- Leads a robot vacuum's exhaust from its fan to slots in the outer skirt, so that it doesn't blow around inside the body.
- Datum: fan axis and fan base; x along the nozzle, mm.
- Fan nozzle: outside y 10 to 31 and z 0 to 16.5, ending at x 35; its walls are 1.5 thick.
- Skirt: a curved wall, inside radius at least 154.8, about a centre at (−59, 104.5).
- Six slots to be fed lie between y 9 and 34, z 0 to 17.
- About 6 l/s of filtered, slightly warm air. No outside load.
- 60,000 a year.

Air leaves the nozzle's 18 × 13.5 opening at 0.006 / 0.000243 = 25 m/s. Blown straight at the slots it would be loud and waste pressure, so the duct widens on its way. Halfway along the slanted end it measures about 27 × 17.5, and the air has slowed to some 13 m/s.

The first 4 mm slip over the nozzle with 0.1 to 0.15 on each side, room for a film of glue. The far end is cut to a radius of 154.5 about the skirt's centre, so it follows the wall closely without touching. That makes one side about 29 long and the other 48.

ABS with a 1.5 wall is enough, as nothing loads it. The flare also serves as draft: the core draws out of the wide end in one pull.

The model, in CadQuery:

```python
"""Exhaust duct."""

import cadquery as cq

THIN = 2
HEIGHT = 78
FAN_AT = (-22, -118)
FAN_TURN = -40
FAN_H = 16.5
NOZZLE_X, NOZZLE_Y, EXHAUST_R = 35, (10, 31), 154.5
DUCT_Z = 35
SEAL_GAP = 2.1
FAN_Z = DUCT_Z + THIN + SEAL_GAP
FAN_PLACE = cq.Location((*FAN_AT, FAN_Z), (0, 0, FAN_TURN))


def exhaust_body(grow):
    """The exhaust horn's passage, or with grow its outside; it flares from the fan's nozzle."""
    sections = []
    for x, wide, high, r in ((-4, 0.1, 0.1, 0.3), (0, 0.15, 0.15, 0.4), (50, 4, 0.65, 3)):
        section = (
            cq.Sketch()
            .rect(NOZZLE_Y[1] - NOZZLE_Y[0] + 2 * (wide + grow), FAN_H + 2 * (high + grow))
            .vertices()
            .fillet(r + grow)
            .reset()
        )
        sections.append(section.moved(cq.Location((0, 0, x))))
    return (
        cq.Workplane("YZ", origin=(NOZZLE_X, sum(NOZZLE_Y) / 2, FAN_H / 2))
        .placeSketch(*sections)
        .loft(ruled=True)
    )


def exhaust_limit(high=HEIGHT):
    """The skirt's inside, seen from the fan."""
    body = cq.Workplane("XY").circle(EXHAUST_R).extrude(high)
    return cq.Workplane(obj=body.val().moved(FAN_PLACE.inverse))


result = exhaust_body(1.5).cut(exhaust_body(0)).intersect(exhaust_limit())
```
